The uppermost sliding member of a three-stage lamp stand, 30,000 a year. It carries a 0.47 kg lamp head and slides in the stage below. Measure from its lower end.

- The stage below has a 19 mm bore with an inward rail 1 mm high.
- Two guide shells are pegged to this member, one on each side. Each has two pegs, 4.7 mm across, at 12 and 32 mm.
- A gripping ring for a 16 mm round member locks it at any height.
- A plug with a 13.8 mm spigot, 16 mm long, is bonded into the upper end. Lowered, there is 465 mm below the plug's shoulder.
- It must rise at least 325 mm. At full height, 58 mm stays inside the stage below, and the lock takes up another 29 mm.
- Worst bending: the raised stand is carried level, with the head's centre 490 mm beyond the lock.
- It must slide smoothly for years.

The carried head decides the strength: 4.7 N at 490 mm is 2.3 N·m. A 16 mm tube with a 1 mm wall has a section modulus of 166 mm³, so it sees about 14 MPa. That is little for 6063-T6 aluminium, and the tube weighs under 60 g.

Its length is 450 mm. Take off the 58 mm that stays inside and the 29 mm for the lock, and 363 mm of lift is left. Lowered, the tube ends 15 mm short of the space below it.

Drawn round tube needs no special section here, because nothing slides inside it. It is sawn, drilled and anodised, which gives the gripping ring a hard, smooth surface. The guide shells are fixed to the tube and slide in the bore of the stage below.

Two 5 mm holes go straight through at 12 and 32 mm, so one drilling serves the pegs of both guide shells. The 14 mm bore leaves 0.1 mm a side for the plug's adhesive.

CAD program (CadQuery, mm):

```python
"""Top tube."""

import cadquery as cq

top_d = 16
top_len = 450
tube_wall = 1
shim_z = 22
peg_d = 5
peg_pitch = 20

d = top_d
length = top_len

tube = cq.Workplane("XY").circle(d / 2).circle(d / 2 - tube_wall).extrude(length)

peg_holes = (
    cq.Workplane("XZ")
    .pushPoints([(0, shim_z - peg_pitch / 2), (0, shim_z + peg_pitch / 2)])
    .circle(peg_d / 2)
    .extrude(d, both=True)
)

result = tube.cut(peg_holes)
```
